The flight pack of a small quadcopter needs a tray above the centre of the frame. Datum: the tray's middle, with x along the pack.

The pack is 75 x 34 x 26 mm and weighs 145 g. It rests on a foam pad, 54 x 30 x 3 mm, and a strap 20 mm wide goes round pack and tray at the middle. Hirers pull this strap tight many times a day, and it must not creep along.

Four standoffs with M3 threads carry the tray, at x = ±37.5 and y = ±14.85. Their screws come from the pack's side, with heads 5.7 mm across and 1.65 mm high. In a hard landing the pack presses with about 5 N. One per drone, 1,000 a year.

To stop the strap creeping, the deck has a waist: a notch 23 mm long and 2 mm deep in each long edge. The 20 mm strap sits in it with 1.5 mm to spare at each end. At the waist the deck is 34 mm wide, the same as the pack, so the strap runs straight down both sides.

It is routed from 1.5 mm phenolic laminate, 84 x 38 mm, with four 3.4 mm holes at the standoffs. About 2.5 mm of material stays outside the holes. The screw heads lie under the pack's ends, and the 3 mm pad lifts the pack clear of them.

Two windows, 14 x 24 mm, save about 1.4 g. Beside them, at the waist, 10 mm of width remains. With 5 N at the middle the stress there is about 2.5 x 27 / (10 x 2.25 / 6) = 18 MPa, far below what the laminate bears.

CAD program (CadQuery, mm):

```python
"""Battery deck."""

import math
import cadquery as cq

ARM_ANGLES = (45, 135, 225, 315)
M3_CLEAR = 3.4
SHEET = 1.5
PLATE_R, INSIDE_R = 3.5, 1.5
PLATE_SCREW_U, PLATE_SCREW_V = 37, 16
DECK, DECK_WINDOW, DECK_WINDOW_X = (84, 38), (14, 24), 14
BATTERY_SIZE = (75, 34, 26)
STRAP_WIDTH = 20


def polar(radius, angle):
    return radius * math.cos(math.radians(angle)), radius * math.sin(math.radians(angle))


def turned(x, y, angle):
    c, s = polar(1, angle)
    return x * c - y * s, x * s + y * c


STANDOFF_SIDES = (-1, 1, -1, 1)  # these signs set the holes' wide spacing along x
DECK_SCREWS = [turned(PLATE_SCREW_U, side * PLATE_SCREW_V, a) for a, side in zip(ARM_ANGLES, STANDOFF_SIDES)]

windows = (
    cq.Workplane("XY")
    .rarray(2 * DECK_WINDOW_X, 1, 2, 1)
    .rect(*DECK_WINDOW)
    .extrude(SHEET)
    .edges("|Z")
    .fillet(PLATE_R)
)

# a waist for the strap
waist = (
    cq.Workplane("XY")
    .rarray(1, DECK[1], 1, 2)
    .rect(STRAP_WIDTH + 2 * INSIDE_R, DECK[1] - BATTERY_SIZE[1])
    .extrude(SHEET)
    .edges("|Z")
    .fillet(INSIDE_R)
)

deck = (
    cq.Workplane("XY")
    .rect(*DECK)
    .extrude(SHEET)
    .edges("|Z")
    .fillet(PLATE_R)
    .cut(windows)
    .cut(waist)
    .faces(">Z")
    .workplane(origin=(0, 0, 0))
    .pushPoints(DECK_SCREWS)
    .hole(M3_CLEAR)
)

result = deck
```
